Design the right-hand body cover of a wheeled drill rig, forty a year, for outdoor work among rock dust. Measure aft and up from the front axle, and outward from the machine's middle. The cover may reach 1,050 mm out. Two mudguards run out to 885 mm: the rear one is an arc of 502 mm radius about a point 1,900 aft and 110 up, and the front one's rear face stands 547 aft. M8 screws hold the cover to a frame at 770/300, 1,215/300, 1,390/797 and 765/745 (aft/up), under a steel grille with a hatch, and to a stay at 2,560/150 and 2,560/330. The frame's face stands 883.75 mm out and the stay's 893.75 mm. The engine lid's edge stands 476 mm out, and from 2,236 aft a tail cap laps over the cover, down to 960 up. A hand must reach a filler cap at 972/540, 612 mm out, through the hatch and the cover. It also carries a head lamp on one M8 screw, with its lead 25 mm from the screw, a grip on two M8 screws 90 mm apart, and a 430 x 60 mm air vent centred at 975/168, on two M8 screws 394 mm apart.

Forty large shells a year, with no strength needed beyond their own stiffness, point to vacuum forming over a one-sided mould. ASA stands sun and rain. The 10 mm sheet is taken as 6.25 mm thick after drawing.

Forming asks for draft and soft corners. The main facets meet at 90 mm radii, and the wheel arches have 3° of draft. The draft sets the arch size: the rear arch is 530 mm in radius at the flank and narrows to about 507 at the inner edge, 480 mm from the middle, where it still clears the mudguard by 5 mm.

A shallow dish, 10 mm deep, takes the grille. Behind it, three 133 mm holes let an arm through to the filler, while the wall between them stays whole. The screw holes are 9 mm for M8, except for five of the six that hold the cover to steel. There that would be too tight: ASA grows about 0.083 mm per metre and degree more than steel, so 40 °C up or down from 20 °C moves the first and last screws, 1,790 mm apart, by 5.9 mm against the 1 mm that 9 mm holes would give, and the shell would buckle or crack there. So only the hole at 1,215/300 is 9 mm, and the shell grows and shrinks from it. The other three under the grille, which carries their screws' heads, are 13 mm: they give 2.5 mm each way, and the shell moves up to 2.1 mm there. The two at 2,560 aft are slots of 10 x 18 mm, long way aft, under 24 mm washers: they give 5 mm each way for 4.5 mm. The screws are only drawn up snug, so that the shell can slide. At -20 °C the gap behind the rear mudguard closes to about 1.5 mm. The vent has seven 40 mm holes, not one long slot.

CAD program (FreeCAD, mm):

```python
"""Right cover: x runs aft and -y up from the front axle, z outward from the machine's middle. It is drawn as the left cover, with y up, and mirrored at the end."""

import math
import FreeCAD as App
import Part
from FreeCAD import Vector


def grid(xs, ys):
    return [(x, y) for x in xs for y in ys]


def both(value):
    return -value, value


CLEAR = {4: 4.5, 6: 6.6, 8: 9, 10: 11, 12: 13.5, 16: 17.5, 20: 22}  # clearance holes by thread
WHEELBASE = 1900
COVER_WALL, COVER_OUT, COVER_IN, COVER_ROUND, COVER_EDGE, COVER_DRAFT, SILL = 6.25, 900, 480, 90, 30, 3, -45
SHOULDER = (440, 870, COVER_OUT), (2700, 985, COVER_OUT), (2000, 1235, 670)
TAIL_CORNER = (2730, 0, COVER_OUT), (3200, 0, COVER_IN), (2700, 975, COVER_OUT)
COVER_FACETS = [
    ((0, 0, COVER_OUT), (1000, 0, COVER_OUT), (0, 1000, COVER_OUT)),  # flank
    SHOULDER,
    ((330, 880, 600), (1750, 1205, 600), (1750, 1225, COVER_IN)),  # long slope
    ((1750, 1205, 600), (2300, 1275, 600), (1750, 1225, COVER_IN)),  # crown
    ((410, 450, COVER_OUT), (470, 850, COVER_OUT), (120, 490, 620)),  # cheek with the head lamp
    ((120, 490, 600), (190, 760, 600), (100, 490, COVER_IN)),  # nose
    ((190, 790, 600), (400, 905, 600), (165, 790, COVER_IN)),  # brow
    TAIL_CORNER,
    ((2700, SILL, COVER_OUT), (3200, 190, COVER_OUT), (2700, -70, COVER_IN)),  # under the tail
]
FRONT_ARCH_X, FRONT_ARCH_Z, FRONT_ARCH_R, REAR_ARCH_R, REAR_ARCH_Z = 575, 470, 380, 530, 110
COVER_STEP = (2230, 1300), (2530, 985, 220), (3500, 985), (3500, 1600), (2230, 1600)
GRILLE = (745, 275, 30), (1235, 275, 40), (1405, 500, 120), (1415, 825, 30), (735, 770, 50)
GRILLE_DEEP = 10
GRILLE_SLOPE = 20
GRILLE_RIM = 45
GRILLE_SCREWS = (770, 300), (1215, 300), (1390, 797), (765, 745)
FIXED_SCREW = GRILLE_SCREWS[1]  # the shell grows and shrinks from here
SLIDING_HOLE_D = 13  # for the other screws under the grille
HAND_HOLES, HAND_HOLE_D = grid((870, 1020, 1170), (600,)), 133.4  # arm holes behind the hatch, cut with a 5 1/4 inch hole saw
QUARTER_SCREWS = grid((2560,), (150, 330))
QUARTER_SLOT = 18, 10  # long way aft, for the shell moves 4.5 mm each way here
VENT_AT = (975, 168)
VENT_HOLES = grid(range(-150, 151, 50), (0,))
VENT_HOLE_D = 40
VENT_SCREWS = grid(both(197), (0,))
GRIP_AT = (1265, 25)
GRIP_SCREWS = grid(both(45), (0,))
HEAD_LAMP_AT = (0.38, 0.55)
LAMP_LEAD = 25  # from the head lamp's screw
INSIDE = Vector(1600, 500, 700)


def tangent_arc(start, way, end):
    """An arc that leaves start along way and stops at end."""
    chord = end - start
    turn = math.atan2(way.x * chord.y - way.y * chord.x, way.dot(chord))
    middle = (start + end) * 0.5 + Vector(chord.y, -chord.x, 0) * (math.tan(turn / 2) / 2)
    return Part.Arc(start, middle, end).toShape()


def outline(*corners):
    """A wire, anticlockwise through corners: (x, y) is sharp, (x, y, r) is rounded, ((x, y), r) goes round a circle about that centre."""
    marks = [(Vector(c[0][0], c[0][1], 0), c[1], 0) if isinstance(c[0], tuple) else (Vector(c[0], c[1], 0), 0, c[2] if len(c) > 2 else 0) for c in corners]
    runs = []
    for (a, ra, _), (b, rb, _) in zip(marks, marks[1:] + marks[:1]):
        length = (b - a).Length
        lean = math.degrees(math.asin((ra - rb) / length))
        way = App.Rotation(Vector(0, 0, 1), lean).multVec((b - a) * (1 / length))
        out = Vector(way.y, -way.x, 0)
        runs.append([a + out * ra, b + out * rb, way])
    for (_, _, r), before, after in zip(marks, runs[-1:] + runs[:-1], runs):
        back = r * math.tan(before[2].getAngle(after[2]) / 2)
        before[1], after[0] = before[1] - before[2] * back, after[0] + after[2] * back
    edges = []
    for (start, end, way), after in zip(runs, runs[1:] + runs[:1]):
        if (end - start).Length > 1e-6:
            edges.append(Part.LineSegment(start, end).toShape())
        if (after[0] - end).Length > 1e-6:
            edges.append(tangent_arc(end, way, after[0]))
    return Part.Wire(edges)


def moved(spots, to):
    return [(x + to[0], y + to[1]) for x, y in spots]


def facet(points, inside):
    """A point on the facet and the way out from it."""
    a, b, c = [Vector(*p) for p in points]
    out = (b - a).cross(c - a)
    out.normalize()
    return a, out if out.dot(a - inside) > 0 else out * -1


def faceted(planes, inside, inset):
    """A block cut back to facets, with every edge between them rounded; inset shrinks it all round."""
    hull = Part.makeBox(4000, 3000, 1600, inside - Vector(2000, 1500, 800))
    for point, out in planes:
        beyond = Part.makeBox(12000, 12000, 6000, Vector(-6000, -6000, 0))
        beyond.Placement = App.Placement(point - out * COVER_ROUND, App.Rotation(Vector(0, 0, 1), out))
        hull = hull.cut(beyond)
    rounded = hull.Solids[0].makeOffsetShape(COVER_ROUND - inset, 1e-4)
    return Part.makeSolid(rounded.Shells[0])


def grown(wire, by):
    return wire.makeOffset2D(by).Wires[0] if by else wire


def tapered(wire, z, depth, taper):
    """A plug from wire at height z down by depth, narrower towards its foot."""
    top = wire.translated(Vector(0, 0, z))
    foot = top.makeOffset2D(-depth * math.tan(math.radians(taper)), join=2).Wires[0]
    return Part.makeLoft([top, foot.translated(Vector(0, 0, -depth))], True, True)


def edges_with_middles(shape):
    return [(e, e.valueAt((e.FirstParameter + e.LastParameter) / 2)) for e in shape.Edges if not e.Degenerated]


def touches(shape, point, within):
    return shape.distToShape(Part.Vertex(point))[0] < within


def cover_skin(inset):
    """The left cover as a solid; with its wall as inset, the shape that it is formed over."""
    skin = faceted([facet(points, INSIDE) for points in COVER_FACETS], INSIDE, inset)
    front_arch = outline((-300, -400), (FRONT_ARCH_X, -400), (FRONT_ARCH_X, FRONT_ARCH_Z, FRONT_ARCH_R), (-300, FRONT_ARCH_Z))
    rear_arch = outline((WHEELBASE - REAR_ARCH_R, -400), (WHEELBASE + REAR_ARCH_R, -400), ((WHEELBASE, REAR_ARCH_Z), REAR_ARCH_R))
    skin = skin.common(Part.makeBox(5000, 3000, 2000, Vector(-1000, SILL - 30, COVER_IN - 40)))
    for opening in (front_arch, rear_arch, outline(*COVER_STEP)):
        plug = tapered(grown(opening, inset), COVER_OUT + 10, 600, COVER_DRAFT)
        surface, wall = skin.Shells[0], plug.Shells[0]
        skin = skin.cut(plug).removeSplitter()
        # the lip, where the opening's wall meets the outer surface
        lip = [e for e, at in edges_with_middles(skin) if at.z > COVER_IN - 39 and at.y > SILL - 29 and touches(wall, at, 0.01) and touches(surface, at, 0.01)]
        skin = skin.makeFillet(COVER_EDGE - inset, lip)
    flank, slope = COVER_OUT - inset, math.radians(GRILLE_SLOPE)
    mouth = grown(outline(*GRILLE), GRILLE_RIM + inset * math.tan(slope / 2))
    skin = skin.cut(tapered(mouth, flank, GRILLE_DEEP, 90 - GRILLE_SLOPE)).removeSplitter()
    mouth_face = Part.Face(mouth)
    for z, radius in (flank - GRILLE_DEEP, 60 + inset), (flank, 40 - inset):
        dish = [e for e, at in edges_with_middles(skin) if abs(at.z - z) < 0.01 and touches(mouth_face, Vector(at.x, at.y, 0), 1)]
        skin = skin.makeFillet(radius, dish)
    return skin


def head_lamp_place():
    """On the cheek of the left cover, in the cover's own coordinates: the point, the way up the cheek and the way out."""
    low, high, nose = [Vector(*p) for p in COVER_FACETS[4]]
    out = facet(COVER_FACETS[4], INSIDE)[1]
    up = out.cross(Vector(0, 1, 0).cross(out))
    up.normalize()
    return low + (high - low) * HEAD_LAMP_AT[1] + (nose - low) * HEAD_LAMP_AT[0], up, out


def make_left_cover():
    cover = cover_skin(0).cut(cover_skin(COVER_WALL))
    cover = cover.common(Part.makeBox(5000, 3000, 2000, Vector(-1000, SILL, COVER_IN)))
    holes = []
    for spots, d in (
        ([FIXED_SCREW] + moved(VENT_SCREWS, VENT_AT) + moved(GRIP_SCREWS, GRIP_AT), CLEAR[8]),
        ([at for at in GRILLE_SCREWS if at != FIXED_SCREW], SLIDING_HOLE_D),
        (HAND_HOLES, HAND_HOLE_D),
        (moved(VENT_HOLES, VENT_AT), VENT_HOLE_D),
    ):
        for x, y in spots:
            holes.append(Part.makeCylinder(d / 2, 30, Vector(x, y, COVER_OUT - 30)))
    long, wide = QUARTER_SLOT
    for x, y in QUARTER_SCREWS:
        half = (long - wide) / 2
        slot = Part.Face(outline(((x - half, y), wide / 2), ((x + half, y), wide / 2)))
        holes.append(slot.translated(Vector(0, 0, COVER_OUT - 30)).extrude(Vector(0, 0, 30)))
    lamp, up, out = head_lamp_place()
    for y in 0, LAMP_LEAD:
        holes.append(Part.makeCylinder(CLEAR[8] / 2, 25, lamp + up * y + out * 5, out * -1))
    for hole in holes:
        cover = cover.cut(hole)
    return cover.removeSplitter()


left = make_left_cover()
result = left.mirror(Vector(0, 0, 0), Vector(0, 1, 0))
Part.show(result)
```
